- Holds a small camera beside and below an overhead wire, looking up at it, on an inspection robot. Ten a year.
- Datum: the wire's axis for distances to the front; the frame rail's underside for depths.
- Rail: 75 to 95 mm in front of the wire.
- Lug: 6 mm thick, its underside level with the rail's, reaching from the rail to 120 mm in front. Two M4 × 16 screws come down through it at 110 mm, 10 mm apart along the wire.
- Camera: 0.13 kg, with a 1/4-20 socket 9 mm deep, 62 mm in front and 82 mm down. Its case reaches 12 mm above the socket. The screw is 19 mm long, with a head 9.5 across and 6.4 high.
- Room along the wire: 20 mm to the camera's side of the screws' centre, 14 mm to the other.
- Allow a 50 N knock at the lower end, from the wire being loaded. Rain.

The knock decides the joint, not the camera. Pushed outward, 50 N at 108 mm down is 5.4 N m, and the arm levers on the lug's edge, only 10 mm from the screws: 540 N, or 270 N for each M4. They take it with 10 mm of thread in the aluminium.

I mill it in one piece from 20 mm 6061-T6 plate. A 12 mm thick toe runs out under the lug. The limb, 38 mm wide, also bears on the rail's underside, which steadies it against an inward push. An 8 mm radius eases the corner between them.

The camera's screw head sinks into an 11 mm counterbore, 8 mm deep. That leaves 12 mm of arm and puts 7 mm of thread in the 9 mm socket.

Above the camera a pocket 30 × 62 mm and 16 mm deep takes out weight. It leaves a 4 mm web with 4 mm ribs beside it.

The model, in CadQuery:

```python
"""Camera arm. Y = 0 is the wire's axis, with the front toward -Y; the rail's underside is at Z = 420. X = 0 is midway between the lug's screws, with the camera toward -X."""

import cadquery as cq

ENDS = (1, -1)
CLEAR = {3: 3.4, 4: 4.5, 5: 5.5, 6: 6.6, 8: 9}
RAIL_H = 25
RAIL_TOP = 445
RAIL_UNDER = RAIL_TOP - RAIL_H
ARM_T = 20
ARM_OUT = -120
ARM_BACK = -90
ARM_IN = -52
ARM_FOOT = 312
ARM_TOE = 12
ARM_SCREW = 5
ARM_SCREW_Y = -110
ARM_POCKET = (-86, -56, 352, 414)
ARM_POCKET_DEPTH = 16
LOW_CAMERA_Y, LOW_CAMERA_Z, ARM_SUNK = -62, 338, 8


def rounded(u0, u1, v0, v1, r, depth, plane):
    """A block on the plane, from (u0, v0) to (u1, v1), with its upright edges rounded."""
    return (
        plane.center((u0 + u1) / 2, (v0 + v1) / 2)
        .rect(u1 - u0, v1 - v0)
        .extrude(depth)
        .edges("|X")
        .fillet(r)
    )


toe = RAIL_UNDER - ARM_TOE
arm = (
    cq.Workplane("YZ")
    .polyline([
        (ARM_OUT, RAIL_UNDER),
        (ARM_OUT, toe),
        (ARM_BACK, toe),
        (ARM_BACK, ARM_FOOT),
        (ARM_IN, ARM_FOOT),
        (ARM_IN, RAIL_UNDER),
    ])
    .close()
    .extrude(ARM_T / 2, both=True)
    .edges(cq.selectors.NearestToPointSelector((0, ARM_BACK, toe)))
    .fillet(8)
    .edges("|X and (<Z or (>Y and >Z))")
    .fillet(2)
)

pocket = rounded(*ARM_POCKET, 6, ARM_POCKET_DEPTH, cq.Workplane("YZ", origin=(-ARM_T / 2, 0, 0)))

result = (
    arm.cut(pocket)
    .copyWorkplane(cq.Workplane("YZ", origin=(ARM_T / 2, 0, 0)))
    .pushPoints([(LOW_CAMERA_Y, LOW_CAMERA_Z)])
    .cboreHole(CLEAR[6], 11, ARM_SUNK)
    .copyWorkplane(cq.Workplane("XY", origin=(0, 0, RAIL_UNDER)))
    .pushPoints([(e * ARM_SCREW, ARM_SCREW_Y) for e in ENDS])
    .hole(4)
)
```
